The upright pin of a mower's rear caster. It is fixed in the fork, swivels in the chassis, and tells a sensor when the mower is lifted. Heights are from the fork's top face.

- Fork: glass-filled nylon, through bore 9.82 mm, 15 mm deep.
- Plain bushes from 0 to 7 and 23 to 30, bore 10.0 mm when fitted. The upper one ends in an 18 mm flange.
- When the mower is lifted the caster must drop 8 mm under its own weight, and then be held.
- A 6 x 3 mm magnet rides on top. The sensor, 50.5 above the fork, closes within 7.5 mm of it and opens beyond 10. A chassis wall lies at 46, in a pocket 26 mm across.
- Bending moment at the lower bush: 8,300 N mm at worst.
- Water and mud; 40,000 a year.

Forty thousand plain pins a year are cheapest headed from wire, with the groove rolled; 304 stands the wet.

The stem is 9.9 mm across. That leaves about 0.1 mm of play in the bushes, enough to fall freely with some dirt in them, and 0.08 mm of interference in the fork. Bending at the lower bush is 8,300 / 95 = 87 MPa, modest for this steel.

It is 60 mm long: 15 mm in the fork and 45 above, which ends 1 mm under the chassis wall. The magnet is let into a 6.1 mm pocket, 3 mm deep, flush with the top. Its gap to the sensor is 5.5 mm standing and 13.5 mm dropped, clear of both switching limits.

A groove of 8 mm diameter starts at 38, 8 mm above the upper bush. The clip in it lands on the flange and holds the caster when the mower is lifted. The groove lies above both bushes, where bending has gone. Both ends are chamfered 0.6 mm for pressing and threading in.

The part in CadQuery (millimetres):

```python
"""Caster stem. Heights are from the ground; the fork's top face lies at 103."""

import cadquery as cq

DECK_Z = 132
CROWN_Z = 88
STEM_TOP = 148
CASTER_DROP = 8
STEM_D = 9.9

STEM_GROOVE_Z = DECK_Z + 1 + CASTER_DROP

r = STEM_D / 2
stem = (
    cq.Workplane("XZ")
    .polyline([
        (0, CROWN_Z),
        (r - 0.6, CROWN_Z),
        (r, CROWN_Z + 0.6),
        (r, STEM_GROOVE_Z),
        (4, STEM_GROOVE_Z),
        (4, STEM_GROOVE_Z + 1.05),
        (r, STEM_GROOVE_Z + 1.05),
        (r, STEM_TOP - 0.6),
        (r - 0.6, STEM_TOP),
        (3.05, STEM_TOP),
        (3.05, STEM_TOP - 3),
        (0, STEM_TOP - 3),
    ])
    .close()
    .revolve(360, (0, 0, 0), (0, 1, 0))
)

result = stem
```
